Tools bolt to this part, the last turning piece of a robot's wrist. Distances are measured back from the tool face.

Tools have a 57 mm spigot, eight M5 screws on a 72 mm circle from 0°, and a hole for a 5 mm dowel on that circle at 67.5°. Behind the face come a lip seal for an 85 mm shaft (6 to 12 mm), a crossed roller bearing of 80 mm bore (32 to 40), a 0.5 mm shim, a bevel ring of 62 mm bore (40.5 to 65) and a lip seal for a 62 mm shaft (66 to 70). The ring has six M4 threads at radius 35.5, at ±22.5, ±112.5 and ±157.5°.

Hoses pass through the middle. An acetal bush snaps into the rear: 57.7 mm spigot, 10 mm long, with a 58.2 mm barb 7 mm from its collar.

Load: 25 kg, 65 mm ahead of the face; 100 N m peak torque. 300 a year.

A 57 mm bore inside a 62 mm shaft leaves 2.5 mm of wall, and 1.8 mm at the bush's groove. That, the seal lips and the M5 threads call for steel: 42CrMo4, turned from tube.

The outside steps follow the neighbours: 62 mm for ring and rear seal, 80.01 mm for the bearing, 85 mm for its shoulder and the front seal. The bearing seat ends 0.2 mm short of the bearing's rear side, so the shim presses on the bearing and not on the flange.

Six M4 screws pass through from the front and draw ring, shim and bearing against the shoulder. These touch only in a narrow ring round the bearing seat, 41 mm from the axis. To pass 100 N m by friction there, each screw must clamp 100 / (6 × 0.15 × 0.041) = 2.7 kN. Their heads are sunk 14 mm, between the tool's threads.

The part stays bare, since plating would tighten the fits of bearing seat, pilots and dowel hole.

The model, in build123d:

```python
"""Tool flange. Its rear end is on z = 0 and its tool face on z = 71.

WRIST_TO_FLANGE, J6_BEARING and FLANGE_BACK are the places of tool face, bearing's rear side and rear end, counted forward from the wrist's centre.
"""

import math
from typing import NamedTuple
from build123d import *

WRIST_TO_FLANGE = 90
WRIST_BORE = 57
LEAD_IN = 0.5
SLIP = 0.04  # off a spigot that slips into its seat
TIGHT = 0.01  # of a bearing on its shaft, k5, and in its housing, N7; an outer ring that is clamped has as much play, H6
DRILL_POINT = 140
FINE_PITCH = {18: 1, 20: 1.5, 33: 1}
PITCH = {3: 0.5, 4: 0.7, 5: 0.8, 6: 1, 8: 1.25, 10: 1.5, 12: 1.75, **FINE_PITCH}
TAP_DRILL = {3: 2.5, 4: 3.3, 5: 4.2, 6: 5, 8: 6.8, 10: 8.5, 12: 10.2, 20: 18.5}
CLEARANCE = {3: 3.4, 4: 4.5, 5: 5.5, 6: 6.6, 8: 9, 10: 11, 12: 13.5, 16: 18}
COUNTERBORE = {3: 6.5, 4: 8, 5: 9.5, 6: 11, 8: 14.5, 10: 17.5, 12: 20}
WAYS = {"+X": Vector(1, 0, 0), "-X": Vector(-1, 0, 0), "+Y": Vector(0, 1, 0), "-Y": Vector(0, -1, 0), "+Z": Vector(0, 0, 1), "-Z": Vector(0, 0, -1)}


def spot(way, level, u=0, v=0):
    return {"X": Vector(level, u, v), "Y": Vector(u, level, v), "Z": Vector(u, v, level)}[way[-1]]


def across(way, level):
    return {"X": Plane.YZ.offset(level), "Y": Plane.XZ.offset(-level), "Z": Plane.XY.offset(level)}[way[-1]]


def sense(way):
    return 1 if way[0] == "+" else -1


def opposite(way):
    return ("-" if way[0] == "+" else "+") + way[1]


def place(way, level, u=0, v=0, turn=0):
    """Where a piece stands whose own z points that way; turn counts from u toward v."""
    return Plane(spot(way, level, u, v), x_dir=spot(way, 0, *polar(1, turn)), z_dir=WAYS[way]).location


def polar(radius, angle, centre=(0, 0)):
    return centre[0] + radius * math.cos(math.radians(angle)), centre[1] + radius * math.sin(math.radians(angle))


def bearing_to(a, b):
    return math.degrees(math.atan2(b[1] - a[1], b[0] - a[0]))


def circle_of(diameter, count, first=0, centre=(0, 0)):
    return [polar(diameter / 2, first + k * 360 / count, centre) for k in range(count)]


def corners(outline):
    """For each circle: where the outline meets it, the middle of its arc, and where it leaves."""
    normals = [bearing_to(a, b) - math.degrees(math.acos((a[2] - b[2]) / math.dist(a[:2], b[:2]))) for a, b in zip(outline, outline[1:] + outline[:1])]
    out = []
    for (u, v, r), first, last in zip(outline, normals[-1:] + normals, normals):
        sweep = (last - first) % 360 if r > 0 else -((first - last) % 360)
        out.append([polar(r, first + sweep * f, (u, v)) for f in (0, 0.5, 1)])
    return out


def sketch(outline, way="Z", level=0):
    if len(outline) == 1:
        u, v, r = outline[0]
        return Face(Wire.make_circle(r, across(way, level).shift_origin(spot(way, level, u, v))))
    arcs = [[spot(way, level, *p) for p in arc] for arc in corners(outline)]
    edges = []
    for (_, _, r), arc, following in zip(outline, arcs, arcs[1:] + arcs[:1]):
        edges += [Edge.make_three_point_arc(*arc)] if r else []
        edges.append(Edge.make_line(arc[2], following[0]))
    return Face(Wire(edges))


def pad(outline, way, start, end, mode=Mode.ADD):
    extrude(sketch(outline, way, start), abs(end - start), dir=spot(way, end - start).normalized(), mode=mode)


def cut(outline, way, start, end):
    pad(outline, way, start, end, Mode.SUBTRACT)


def half_section(points):
    """The face to revolve about z, from (radius, z) or (radius, z, fillet)."""
    face = Face(Wire.make_polygon([(p[0], 0, p[1]) for p in points]))
    for r, z, radius in (p for p in points if len(p) == 3):
        face = face.fillet_2d(radius, [face.vertices().sort_by_distance((r, 0, z))[0]])
    return face


def spun(points, way="+Z", centre=(0, 0)):
    return Solid.revolve(half_section(points), 360, Axis.Z).moved(place(way, 0, *centre))


class Holes(NamedTuple):
    """Like holes: drilled, flat (flat-bottomed), reamed, bored, or deep (bored at the end of a wider hole, which leads in); tapped if they have a thread."""
    way: str
    level: float
    points: list
    diameter: float
    depth: float
    kind: str = "drilled"
    thread: float = 0
    thread_depth: float = 0
    countersink: float = 0

    def solids(self):
        r = self.diameter / 2
        point = 0 if self.kind in ("flat", "bored", "deep") else r / math.tan(math.radians(DRILL_POINT / 2))
        mouth = [(r, -LEAD_IN), (r + LEAD_IN, 0)] if self.kind == "bored" else [(r, 0)]
        if self.thread:
            mouth = [(r, -self.thread_depth), (self.thread / 2, -self.thread_depth), (self.thread / 2, 0)]
        if self.countersink:
            mouth = [(r, r - self.countersink / 2), (self.countersink / 2, 0)]
        hole = spun([(0, 0), (0, -self.depth - point), (r, -self.depth), *mouth])
        return [hole.moved(place(self.way, self.level, *p)) for p in self.points]


def tapped(way, level, points, size, engaged):
    thread_depth = math.ceil(engaged + 2 * PITCH[size])
    return Holes(way, level, points, TAP_DRILL[size], thread_depth + math.ceil(3.2 * PITCH[size]) / 2, thread=size, thread_depth=thread_depth)


class Bolts(NamedTuple):
    """Screws across the joint at "face"; their heads lie "grip" from it, that way."""
    way: str
    face: float
    points: list
    size: int
    length: float
    grip: float
    standard: str = "ISO4762"

    def level(self, height):
        return self.face + sense(self.way) * height

    def tapped(self, through=0):
        return tapped(self.way, self.face, self.points, self.size, through or self.length - self.grip)

    def clear(self):
        return Holes(self.way, self.level(self.grip), self.points, CLEARANCE[self.size], self.grip + 0.5)

    def clear_from_joint(self):
        return Holes(opposite(self.way), self.face, self.points, CLEARANCE[self.size], self.grip + 0.5)

    def sunk(self, thickness):
        return [Holes(self.way, self.level(thickness), self.points, COUNTERBORE[self.size], thickness - self.grip, "flat"), self.clear()]

    def places(self):
        return [place(self.way, self.level(self.grip), *p) for p in self.points]


def machine(features):
    for feature in features:
        add(feature.solids(), mode=Mode.SUBTRACT)


class Turning(NamedTuple):
    """A round piece on z = 0: steps of (diameter, up to z), outside and inside. A nose is the radius of both edges on z = 0.
    A flare is (diameter, length): over that length, this step widens as a cone to its wider neighbour."""
    outside: list
    inside: list = ()
    chamfer: float = LEAD_IN
    nose: float = 0
    flare: tuple = (0, 0)

    @property
    def length(self):
        return self.outside[-1][1]

    def contour(self, steps, out):
        """(radius, z) along the steps, with a lead-in on every edge that stands proud as seen from its end."""
        points, start, c = [], 0, self.chamfer
        for k, (d, end) in enumerate(steps):
            r = d / 2
            before, after = (all(out * (d - other) > 3 * c for other, _ in others) for others in (steps[:k], steps[k + 1:]))
            ahead, behind = (self.flare[1] * (d == self.flare[0] and any(other > d for other, _ in near)) for near in (steps[k - 1:k], steps[k + 1:k + 2]))
            points += [(r - out * c, start), (r, start + c)] if before and c else [(r, start + ahead)]
            points += [(r, end - c), (r - out * c, end)] if after and c else [(r, end - behind)]
            start = end
        return points

    def section(self):
        outside, inside = self.contour(self.outside, 1), self.contour(self.inside, -1) or [(0, 0), (0, self.length)]
        if self.nose:
            outside, inside = ([(side[1][0], 0, self.nose), *side[2:]] for side in (outside, inside))
        return half_section(outside + inside[::-1])


class BushSeat(NamedTuple):
    """The seat of an acetal bush. Acetal shrinks away from metal in the cold, so a barb on the bush snaps into a groove at the seat's foot"""
    diameter: float
    depth: float
    barb: float
    catch: float = 7  # from the collar to the barb
    play: float = 0.2

    def steps(self):
        """From the seat's mouth."""
        return [(self.diameter, self.catch - self.play), (self.diameter + 2 * self.barb + self.play, self.depth)]

    def bush(self, collar, height, spigot, bore, nose):
        steps = [(collar, 0), (self.diameter + 0.1, self.catch), (self.diameter + 2 * self.barb, self.catch + 0.5), (self.diameter, spigot)]
        return Turning([(d, height + z) for d, z in steps], [(bore, height + spigot)], 0.3, nose, flare=(self.diameter, 1.5))


PIPE_SEAT = BushSeat(57.6, 11, 0.3)
J6_BEARING = 50
FLANGE_BACK, FLANGE_CIRCLE = 19, 72
FLANGE = Turning([(62 - SLIP / 2, J6_BEARING + 0.2 - FLANGE_BACK), (80 + TIGHT, J6_BEARING + 8 - FLANGE_BACK), (85, WRIST_TO_FLANGE - FLANGE_BACK)],
                 [*PIPE_SEAT.steps(), (WRIST_BORE, WRIST_TO_FLANGE - FLANGE_BACK)])
FLANGE_HOLES, FLANGE_DOWEL = circle_of(FLANGE_CIRCLE, 8), polar(FLANGE_CIRCLE / 2, 67.5)
BEVEL_SCREWS = Bolts("+Z", J6_BEARING - FLANGE_BACK, [polar(35.5, side * a) for a in (22.5, 112.5, 157.5) for side in (-1, 1)], 4, 35, 26)
FLANGE_CUTS = [*BEVEL_SCREWS.sunk(WRIST_TO_FLANGE - J6_BEARING), tapped("+Z", FLANGE.length, FLANGE_HOLES, 5, 8), Holes("+Z", FLANGE.length, [FLANGE_DOWEL], 5, 9, "reamed")]
STROKE = 110
PISTON_LENGTH = 12
GASKET_GAP = 1.6
LAYERS = {"adapter": 10, "port plate": 21, "port gasket": GASKET_GAP, "seat plate": 3, "seat": GASKET_GAP, "middle plate": 16, "middle gasket": GASKET_GAP,
          "lower barrel": STROKE + PISTON_LENGTH + 1, "nose gasket": GASKET_GAP, "nose plate": 42, "seal plate": 2}


def through(layer, points, diameter, kind="drilled"):
    return Holes("+Z", LAYERS[layer], points, diameter, LAYERS[layer] + 0.5, kind)


def point(frame, *at):
    return [round(v, 3) for v in (frame * Pos(*at)).position]


def heading(frame, *way):
    return [round(v, 6) for v in ((frame * Pos(*way)).position - frame.position).normalized()]


def end(on, by, frame, at, out, row=None, **words):
    return {"on": on, "by": by, "at": point(frame, *at), "out": heading(frame, *WAYS[out]), **({"row": heading(frame, *WAYS[row])} if row else {}), **words}


turning = FLANGE
features = FLANGE_CUTS
gear = None
key = None

with BuildPart() as piece:
    revolve(turning.section(), Axis.Z)
    if gear:
        extrude(gear.gaps(), gear.end - gear.start, dir=(0, 0, 1), mode=Mode.SUBTRACT)
    if key:
        cut(key.keyway(), "Z", 0, turning.length)
    machine(features)

result = piece.part
```
